Design the middle leg of a three-phase transformer core, 500 a year. It carries the flux of one phase at 50 Hz and 10.04 V a turn; keep the peak at or below 1.7 T, since losses are limited.

Upper and lower yokes have their centre lines 730 mm apart and leave a window 560 high. Their section will follow yours, step for step. Each has a 90° notch for this leg, its bottom 5 mm above and 5 mm below the yoke's centre line in turn, changing every two sheets; this is drawn as books 8 mm deep. Both yokes have their deeper notches in the same sheets, beginning with the outermost.

A finished coil is lowered over the leg before the upper yoke goes in. Its bore is an oval, 177 wide and 191 deep, with corners of radius 53.5, and needs 3 mm of play all round. Four 12 mm rods then wedge it, centred 66 mm to the side and 78 mm to front or rear of the axis. The leg has to stand unclamped while this happens, and later works in oil at up to 100 °C.

The section has to fill an oval bore with flat strips, so I use five widths: 170, 160, 150, 120 and 80, in a stack 184 deep. That is 281 cm² gross, or 269 cm² of steel at 96% fill. Flux density is 10.04 / (4.44 x 50 x 0.0269) = 1.68 T. At least 3.2 mm of play remains to the coil, and the corners between the 150 and 120 steps seat the wedging rods.

The material is grain-oriented steel, 0.27 thick, slit and sheared. Both ends are pointed at 90°, so that the flux changes direction at a 45° joint and runs along the grain on either side of it.

Strips come in two lengths, 720 and 740 from tip to tip, laid alternately two by two, which is drawn as books 8 mm thick. Each joint is thus bridged by the steel beside it. Resin on the strips' edges holds the stack together, because a clamp would be in the coil's way.

The part in CadQuery (millimetres):

```python
"""Centre limb."""

import cadquery as cq

SIDES = (-1, 1)
WINDOW_H = 560
PACKETS = ((170, 47), (160, 64), (150, 72), (120, 85), (80, 92))  # strip width, half the stack
CORE_W, CORE_Y = PACKETS[0][0], PACKETS[-1][1]
CORE_LAP, BOOK_T = 5, 8  # the joints change sides every two sheets, and are drawn in books of thirty
BOOK_YS = range(-CORE_Y, CORE_Y, BOOK_T)
LIMB_L = WINDOW_H + CORE_W

stack = cq.Workplane("XY")
for width, depth in PACKETS:
    stack = stack.union(cq.Workplane("XY").box(width, 2 * depth, LIMB_L + width))

# Square prisms standing on a corner give the strips their ends at 45 degrees
books = cq.Workplane("XZ")
for k, side in enumerate(SIDES):
    tip = LIMB_L / 2 - side * CORE_LAP
    for y in BOOK_YS[k::2]:
        books = books.union(cq.Workplane("XZ").workplane(offset=y).polygon(4, 2 * tip).extrude(BOOK_T))

result = stack.intersect(books)
```
